In the front of a servo motor one ring does two jobs: it clamps the bearing that locates the shaft, and it carries the holding brake. Datum: the rear face of the bearing's outer ring, on the axis; depths run rearward.

- Bearing: outer ring 85 mm across; only its face outside 73 mm may be touched.
- Bearing hub of the shield: ends at depth 0.7, in an 85 mm bore; outside radius 55.5.
- Four M6 screws come through the hub on radius 49, at 0, 90, 180 and 270°, and reach depth 10.5.
- Two 6 mm pins stand out of the hub on radius 49, at 45 and 225°, to depth 6.7.
- Brake: face 140 mm across, pilot 64 x 4.5 mm, four M6 threads on radius 62 at the diagonals, loaded with 85 N m. Its distance is set by shims of about 1.5 mm.
- Room: radius 80.
- 5,000 a year.

The ring must press on the bearing and nothing else. A nose, 1 mm high and from 76 to 84.96 mm across, enters the hub's bore and bears on the outer ring, while the plate behind it stays 0.3 mm clear of the hub. The screws' force then always reaches the bearing.

The plate is 10 mm thick, and the M6 screws find 9.5 mm of thread in it. In mild steel that is ample, and no nuts are needed where no spanner reaches. The brake's screws pass through 6.6 mm holes from the front, outside the hub.

The pins pass the brake's torque to the hub, 870 N each, in 6.2 mm holes, so this joint does not depend on its screws' friction. The 64 mm bore centres the brake.

A laser-cut blank is turned on both sides, which sets nose and brake face true to each other, then drilled, tapped and zinc-plated.

The part in FreeCAD (millimetres):

```python
"""Bearing retainer.

The plate's front face lies on z = 0, at depth 1, and z points forward: the nose's face, at z = 1, lies on the datum.
Sizes that end in _Z count from the motor's flange face, 32 in front of the datum.
"""

import math
import FreeCAD as App
import Part
from FreeCAD import Vector

LEAD_IN = 0.5
SLIP = 0.04  # mean play of a small pilot
FACE_SCREW_R = 49
M6_HOLE = 6.6
FACE_ANGLES = [0, 90, 180, 270]
CORNER_ANGLES = [45, 135, 225, 315]
HUB_Z = -32.7
FRONT_BEARING = (45, 85, 19)
FRONT_BEARING_Z = -13
FRONT_SHOULDER_Z = FRONT_BEARING_Z - FRONT_BEARING[2]
RETAINER_D, RETAINER_BORE, RETAINER_T, NOSE_BORE = 140, 64, 10, 76
RETAINER_Z = HUB_Z - 0.3  # clear of the hub, so that its nose always squeezes the outer ring
HUB_PIN_ANGLES = [45, 225]
HUB_PIN_SLIP_D = 6.2
BRAKE_SCREW_R = 62


def polar(r, angle):
    return r * math.cos(math.radians(angle)), r * math.sin(math.radians(angle))


def ring_of(r, angles, z=0):
    return [Vector(*polar(r, angle), z) for angle in angles]


def turned(corners):
    """A body of revolution about z, from (radius, z) corners."""
    points = [Vector(r, 0, z) for r, z in corners]
    profile = Part.Face(Part.makePolygon(points + points[:1]))
    return profile.revolve(Vector(0, 0, 0), Vector(0, 0, 1), 360)


def holes(radius, places):
    """Cylinders that reach 1 past both faces of the plate, from places 1 below it."""
    return [Part.makeCylinder(radius, RETAINER_T + 2, place) for place in places]


nose, nose_r, r, bore = FRONT_SHOULDER_Z - RETAINER_Z, (FRONT_BEARING[1] - SLIP) / 2, RETAINER_D / 2, RETAINER_BORE / 2
retainer = turned([(bore, 0), (NOSE_BORE / 2, 0), (NOSE_BORE / 2, nose), (nose_r - 0.3, nose), (nose_r, nose - 0.3), (nose_r, 0), (r, 0),
                   (r, -RETAINER_T), (bore + LEAD_IN, -RETAINER_T), (bore, LEAD_IN - RETAINER_T)])
below = -RETAINER_T - 1
retainer = retainer.cut(
    holes(3, ring_of(FACE_SCREW_R, FACE_ANGLES, below))
    + holes(M6_HOLE / 2, ring_of(BRAKE_SCREW_R, CORNER_ANGLES, below))
    + holes(HUB_PIN_SLIP_D / 2, ring_of(FACE_SCREW_R, HUB_PIN_ANGLES, below))
)

result = retainer
Part.show(result)
```
